Wrist cables pass through the middle of a robot's forearm drive, inside a hollow shaft that spins at up to 2,300 rpm. They need a guard that keeps them off it. Production is 800 a year.

The datum is the reducer's mounting face, forward positive. A steel output ring has a 33 mm bore from 46 to 64 mm, and three M4 threads on a 44 mm circle in its front face at 64 mm. The guard is fixed there and turns with the ring, 180° each way. The spinning shaft is 36 mm inside, from −44 to 43 mm. The pulley on it is 35 mm inside back to −53 mm, and its screw heads reach −56 mm.

The bundle is 8 mm thick and twists and slides a little. The largest plug to be pulled through is about 17 × 8 mm.

The bundle rubs on the guard at every turn of the forearm, so I choose acetal: slippery, and soft to the leads' jackets. It is turned from rod, and the flange is drilled in a jig.

The tube is 32.8 mm outside. It slides into the ring's 33 mm bore and stays 1.6 mm clear of the shaft and 1.1 mm clear of the pulley. The 25 mm bore passes the plug, whose corners span about 19 mm, and leaves a 3.9 mm wall, stiff enough for a tube held at one end.

A 54 mm flange, 4 mm thick, sits flat on the ring and keeps the long tube square; three M4 screws hold it. The tube runs back to −56 mm, level with the pulley's screw heads, so the leads come out past everything that spins. Both ends of the bore have 1 mm chamfers, where the cables bend over them.

The part in CadQuery (millimetres):

```python
"""J4 sleeve."""

import cadquery as cq

CLEARANCE = {3: 3.4, 4: 4.5, 5: 5.5, 6: 6.6, 8: 9, 10: 11, 12: 13.5}

RING_FACE = 60
RING_END, J4_SLEEVE_D = RING_FACE + 4, 33

J4_SLEEVE = (
    cq.Workplane("XY", origin=(0, 0, -56))
    .circle((J4_SLEEVE_D - 0.2) / 2)
    .extrude(RING_END + 56)
    .faces(">Z")
    .workplane()
    .circle(54 / 2)
    .extrude(4)
    .faces(">Z")
    .workplane()
    .hole(25)
)

# a chamfer on every outer corner, so not where the sleeve meets its flange
J4_SLEEVE = (
    J4_SLEEVE.edges("%CIRCLE")
    .filter(lambda e: e.radius() > J4_SLEEVE_D / 2 or abs(e.Center().z - RING_END) > 1)
    .chamfer(1)
)

# screws
result = (
    J4_SLEEVE.faces(">Z")
    .workplane()
    .polarArray(44 / 2, 60, 360, 3)
    .hole(CLEARANCE[4])
)
```
